In a servo's gear train, this wheel turns with a steel pinion that stands above it on the same axis. z = 0 is the underside of its teeth.

It is driven at 2.75:1 by a pinion with 16 teeth, module 0.3, 20°, shift +0.3, thinned 0.025, axis 9.0 away, toothed from z -1.4 to 1.2. Allow at least 0.08 of backlash, since the axes scatter.

A fixed boss, 4 diameter, rises through the middle to z 1.85. Its own pinion starts at z 1.9: 12 teeth, module 0.4, shift +0.3, thinned 0.02, turned down to 5.1 over the lowest 2.5. It must carry 0.12 N m without slipping.

Neighbouring gears leave a radius of 5.6 above z 1.4, and nothing beyond the pinion above z 5.2. Low inertia matters. 20,000 a year.

The pinion has to sit above a boss that fills the wheel's centre, so the wheel becomes a flat rim with a hollow drum. It is 7075-T6 for low inertia: turned and bored from bar, broached, hobbed and hard anodised.

The rim has 44 teeth, 1.2 thick. At 0.12 N m the tooth force is 18 N and the root stress about 180 MPa. A shift of -0.45 and 0.025 of thinning give 0.083 of backlash.

The drum is 8 across and 4.4 high, well inside the 5.6 radius. Its 5.4 bore clears the boss by 0.7 all round. A roof 2.5 thick has a toothed socket for the pinion's turned-down teeth, 0.01 tighter than they are. The form carries the torque, so the press fit only has to hold the two together. About 1.45 of metal remains round the socket.

CAD program (build123d, mm):

```python
"""Second wheel."""

from functools import cache
from math import acos, cos, pi, radians, sin, tan
from build123d import *

DRAFT = 0.6
EASE = 0.15  # seams and small lead-ins
STAGES = [(0.3, 12, 48, 0.025),
          (0.3, 16, 44, 0.025), (0.4, 12, 33, 0.02), (0.4, 14, 40, 0.02)]
PINION_SHIFT, WHEEL_SHIFT, PRESSURE = 0.3, -0.45, 20  # pinions are shifted out, and wheels further in
WHEEL_Z = [24.45, 26.85, 32.1, 28.35]  # underside of each wheel's teeth
WHEEL_T = [1, 1.2, 2, 3.4]
SPIGOT_D = {1: 4.9, 2: 5.1, 3: 5.9}  # each pinion's teeth are turned down to key it in its wheel
SOCKET_HOLE = {1: 4.4, 2: 4.1, 3: 5}
PRESS = 0.01  # steel in an aluminium wheel, set with retaining compound: the form carries the torque
DRUM_D, DRUM_BORE, DRUM_ROOF, DRUM_TOP = 8, 5.4, 2.5, 31.25  # the wheel stands over the fixed boss, its bore reaching up into the drum from the underside
UP = (Align.CENTER, Align.CENTER, Align.MIN)


def lean(height, angle=DRAFT):
    return height * tan(radians(angle))


def turned(profile):
    """A solid of revolution about z through (radius, z) points."""
    with BuildPart(mode=Mode.PRIVATE) as solid:
        with BuildSketch(Plane.XZ):
            with BuildLine():
                Polyline(*profile, close=True)
            make_face()
        revolve(axis=Axis.Z)
    return solid.part


def bore(d, mouth, floor, lead_in=EASE, draft=0):
    """What a hole takes away, from its chamfered mouth to its floor."""
    way, r = (1 if floor > mouth else -1), d / 2
    return turned([(0, mouth), (r + lead_in, mouth), (r, mouth + way * lead_in), (r - lean(abs(floor - mouth), draft), floor), (0, floor)])


def gear_data(stage, which):
    """Module, teeth, shift and backlash of a stage's pinion or wheel."""
    module, pinion, wheel, backlash = STAGES[stage]
    return (module, pinion, PINION_SHIFT, backlash) if which == "pinion" else (module, wheel, WHEEL_SHIFT, backlash)


@cache
def toothed(module, teeth, shift, backlash, root=None, tip=None):
    """Involute teeth, the first on +x."""
    pitch, angle = module * teeth / 2, radians(PRESSURE)
    base = pitch * cos(angle)
    root, tip = root or pitch - module * (1.25 - shift), tip or pitch + module * (1 + shift)
    involute = lambda a: tan(a) - a
    half = lambda r: (module * (pi / 2 + 2 * shift * tan(angle)) - backlash) / (2 * pitch) + involute(angle) - involute(acos(min(base / r, 1)))
    at = lambda r, side: (r * cos(half(r)), side * r * sin(half(r)))
    start = max(base, root)
    with BuildSketch(mode=Mode.PRIVATE) as tooth:
        with BuildLine():
            for side in (-1, 1):
                ThreePointArc(at(start, side), at(start + 0.45 * (tip - start), side), at(tip, side))
            RadiusArc(at(tip, 1), at(tip, -1), tip)
            Polyline(at(start, 1), (0, 0), at(start, -1))
        make_face()
    with BuildSketch(mode=Mode.PRIVATE) as outline:
        with Locations(Rot(0, 0, 180 / teeth)):
            Circle(root)
        with PolarLocations(0, teeth):
            add(tooth.sketch)
    return outline.sketch


def socket(gear):
    """The hole in a wheel that its pinion's turned-down teeth are pressed into."""
    module, teeth, shift, backlash = gear_data(gear, "pinion")
    return toothed(module, teeth, shift, backlash + PRESS, root=SOCKET_HOLE[gear] / 2, tip=(SPIGOT_D[gear] - PRESS) / 2)


high = DRUM_TOP - WHEEL_Z[1]
with BuildPart() as wheel:
    with BuildSketch():
        add(toothed(*gear_data(1, "wheel")))
    extrude(amount=WHEEL_T[1])
    Cylinder(DRUM_D / 2, high, align=UP)
    chamfer(wheel.edges().group_by(Axis.Z)[-1], EASE)
    add(bore(DRUM_BORE, 0, high - DRUM_ROOF), mode=Mode.SUBTRACT)
    with BuildSketch():
        add(socket(2))
    extrude(amount=high, mode=Mode.SUBTRACT)

result = wheel.part
```
